A cup is needed to close the air end of an alumina tube and carry the core of a feedthrough. It is at 2.5 kV, in room air outside and vacuum inside.

Measure from the end face of the alumina tube, which is 18.88 mm outside before 0.06 mm of coating on the diameter, and 15 mm inside. Cover no more than 3 mm of it. On the other side, a stainless steel disc 14.65 mm across closes the cup. Its rim is 0.7 mm thick with the outer face 4.3 mm from the datum, and it stands 1 mm proud of a 12.7 mm barrel, where it is 2 mm thick. Both joints must be helium tight.

The core brings 100 N sideways, acting either 21.9 mm from the datum on the air side or 84.5 mm from it on the vacuum side, and 50 N along the axis towards the vacuum. Expect a hundred bakes at 450 °C. The number is 400 a year, without sheet-metal dies.

The ceramic decides the material: Kovar, which follows alumina closely enough to be brazed to it. The disc is steel and outgrows the cup in the bake, so the two joints get separate thin walls with stiffer metal between them.

At the ceramic the wall is 0.4 mm over a lap of 2.5 mm, in a 19.0 mm seat with a ledge to stop the tube. At the disc a collar 1.1 mm long, 15.7 by 14.7 mm, takes the weld. Inside, a cone joins the two bores.

The side load is worst from the vacuum end, and reaches the collar as 100 × 88.8 / (π × 7.3²) = 53 N/mm, or 54.5 with the axial push and the air's. That presses the 0.5 mm wall with 109 MPa, under the 270 or so of annealed Kovar. The wall could not bear the disc's 1 mm lever as well, which would bend it with 1300 MPa. The disc bears it where it is 2 mm thick, with 54.5 × 1 × 6 / 2² = 82 MPa, under the 200 or so of annealed steel. The wall bends only as far as the disc gives, and may yield a little at the weld.

Outside, the steps have 0.9 mm radii, since sharp edges at 2.5 kV raise the field. The cup is turned from bar, bored before it is cut off, and nickel plated for the braze.

The part in build123d (millimetres):

```python
"""Cup. Z runs from its mouth towards the air; the alumina tube's end face, the brief's datum, is at Z = 2.5."""

from build123d import *

BREAK_SEAT_D = 19
BREAK_LAP = 2.5
CUP_D, CUP_L, CUP_R, STEP_D, STEP_L, COLLAR_D, COLLAR_L = 19.8, 4, 0.9, 17.8, 1.7, 15.7, 1.1
CUP_LEDGE_D, COLLAR_BORE, CUP_CONE_END = 17.8, 14.7, 5.5  # the collar is the weld lip
STEP_END = CUP_L + STEP_L
CUP_END = STEP_END + COLLAR_L


def boss(d, start, end, mode=Mode.ADD):
    with Locations((0, 0, (start + end) / 2)):
        Cylinder(d / 2, end - start, mode=mode)


def rims(piece, *places):
    """The round edges at the given (diameter, z)."""
    return [edge for edge in piece.edges().filter_by(GeomType.CIRCLE) for d, z in places
            if abs(2 * edge.radius - d) + abs(edge.arc_center.Z - z) < 0.001]


def half_section(*corners):
    """A polygon from (diameter, z), to revolve."""
    Polygon(*[(d / 2, z) for d, z in corners], align=None)


with BuildPart() as cup:
    boss(CUP_D, 0, CUP_L)
    boss(STEP_D, CUP_L, STEP_END)
    boss(COLLAR_D, STEP_END, CUP_END)
    fillet(rims(cup, (CUP_D, CUP_L), (STEP_D, STEP_END)), CUP_R)
    with BuildSketch(Plane.XZ):
        half_section((0, 0), (BREAK_SEAT_D, 0), (BREAK_SEAT_D, BREAK_LAP), (CUP_LEDGE_D, BREAK_LAP),
                     (COLLAR_BORE, CUP_CONE_END), (COLLAR_BORE, CUP_END), (0, CUP_END))
    revolve(axis=Axis.Z, mode=Mode.SUBTRACT)

result = cup.part
```
